Design the lower front panel of a field robot, 50 a year. It hides the frame's end, and holds a camera window and four distance sensors. Datum: ground, centre plane; x forward, in mm.

- Frame: end plate's face at x 213, with M4 nuts at y ±26, z 112 and y ±70, z 185. The side walls end at x 215 and stand at y ±100, with ledges out to ±122 at z 209 to 212. The frame's underside is at z 76.
- Above is a bumper with its underside at z 249; beside, fender walls with inner faces at y ±123.
- Window: a 2 thick pane with corners at y ±27, z 160 ±5 and y ±9, z 160 ±19. The camera's lens ends at x 221.
- Sensors: 18 diameter, 22 flange in front, at y ±48 and ±76, z 229.
- Stay behind x 240 and 60 above the ground. Rain, mud, light knocks.

Fifty panels a year don't pay for a mould, and the shape has posts, a ledge and two widths. Printed in PA12 powder it comes out in one piece, and is then smoothed and painted.

It is a shallow tray with walls about 3 thick, open to the rear and the top, with its face at x 228. Below the frame's ledges it is 202 wide at the back and tapers forward; above them it widens to 245, which leaves 0.4 to the fenders. The same gap separates it from the bumper.

Four 12 diameter posts reach back to the end plate at x 213, so the M4 screws clamp solid plastic and don't bend the face. The pane drops into a seat 3 deep with a 3 wide ledge behind it, and lies 1 below the face, out of the way of scrapes. The ledge's back is at x 223, 2 clear of the lens. The sensors are glued into 18.2 holes. The lower edge is at z 74.

The part in build123d (millimetres):

```python
"""Front plate."""

from build123d import *

ADD = Mode.ADD
CUT = Mode.SUBTRACT
HANGING = (Align.CENTER, Align.CENTER, Align.MAX)
CLEARANCE = {3: 3.4, 4: 4.5, 5: 5.5, 6: 6.6, 8: 9.0}  # ISO 273 medium
SEAM = 0.4  # gap between covers


def grid(us, vs):
    return [(u, v) for u in us for v in vs]


def both(v):
    return (-v, v)


def shifted(points, by):
    return [(p[0] + by[0], p[1] + by[1], *p[2:]) for p in points]


def symmetric(half):
    """An outline from its half at positive v."""
    return half + [(u, -v, *r) for u, v, *r in reversed(half)]


hull_rear = -250
hull_front = 215
hull_half = 100
hull_top = 212
hull_sheet = 3
bulkhead_x = (hull_rear + 2, hull_front - 2 - hull_sheet)
camera_z = 160
plate_screws = [(y, 112) for y in both(26)] + [(y, 185) for y in both(70)]
shell_half = 126
shell_wall = 3
shell_inside = shell_half - shell_wall
shell_bottom = 74
sonar_d = 18
front_sonars = grid((-76, -48, 48, 76), [229])  # a sender and a receiver on each side
front_x = 228
bumper_bottom = 249
window_view = symmetric([(-27, 5), (-9, 19), (9, 19), (27, 5)])


def outline(corners):
    """A face through corners (u, v), or (u, v, radius) where they are rounded."""
    face = Face(Wire.make_polygon([Vector(c[0], c[1]) for c in corners]))
    for u, v, radius in (c for c in corners if len(c) > 2):
        face = face.fillet_2d(radius, [face.vertices().sort_by_distance((u, v, 0))[0]])
    return face if face.normal_at().Z > 0 else -face


def oblong(u0, u1, v0, v1, radius=None):
    return outline([(u, v, radius) if radius else (u, v) for u, v in ((u0, v0), (u1, v0), (u1, v1), (u0, v1))])


def inset(face, by):
    """The face with its edge moved inward."""
    return Face(face.faces()[0].outer_wire().offset_2d(-by, kind=Kind.INTERSECTION)) if by else face


def pad(sketch, axis, start, end, mode=ADD):
    """Extrudes along x a sketch in (y, z), along y one in (x, z), along z one in (x, y), or along a plane's normal."""
    start, end = sorted((start, end))
    if axis == "y":
        axis, start, end = Plane.XZ, -end, -start
    plane = {"x": Plane.YZ, "z": Plane.XY}[axis] if isinstance(axis, str) else axis
    return extrude(plane.offset(start) * sketch, end - start, dir=plane.z_dir, mode=mode)


def spots(axis, level, points, side=1):
    """Places on a face, each with its z pointing out of that face."""
    k = "xyz".index(axis)
    way = tuple(side * (i == k) for i in range(3))
    return [Plane((*p[:k], level, *p[k:2]), z_dir=way).location for p in points]


def holes(places, diameter, depth, mode=CUT):
    with Locations(*places):
        Cylinder(diameter / 2, depth, align=HANGING, mode=mode)


def posts(places, diameter, depth):
    holes(places, diameter, depth, ADD)


def cleared(places, size, depth):
    holes(places, CLEARANCE[size], depth)


back = hull_front + SEAM
with BuildPart() as part:
    pad(outline(symmetric([(back, hull_half + 1), (front_x, 88, 4)])), "z", shell_bottom, hull_top + 1)
    pad(oblong(back, front_x, *both(shell_inside - SEAM)), "z", hull_top + SEAM, bumper_bottom - SEAM)
    pad(outline(symmetric([(back - 1, hull_half - 2), (front_x - shell_wall, 86)])), "z", shell_bottom + shell_wall, bumper_bottom, CUT)
    pad(oblong(back - 1, front_x - shell_wall, *both(shell_inside - 3)), "z", hull_top + 3, bumper_bottom, CUT)
    posts(spots("x", front_x - 1, plate_screws), 12, front_x - 1 - bulkhead_x[1] - hull_sheet)
    cleared(spots("x", front_x, plate_screws), 4, 20)
    window = outline(shifted(window_view, (0, camera_z)))
    pad(inset(window, -3), "x", front_x - 5, front_x - 1)
    pad(inset(window, -0.3), "x", front_x - 3, front_x, CUT)
    pad(inset(window, 3), "x", front_x - 6, front_x, CUT)
    holes(spots("x", front_x, front_sonars), sonar_d + 0.2, shell_wall)

result = part.part
```
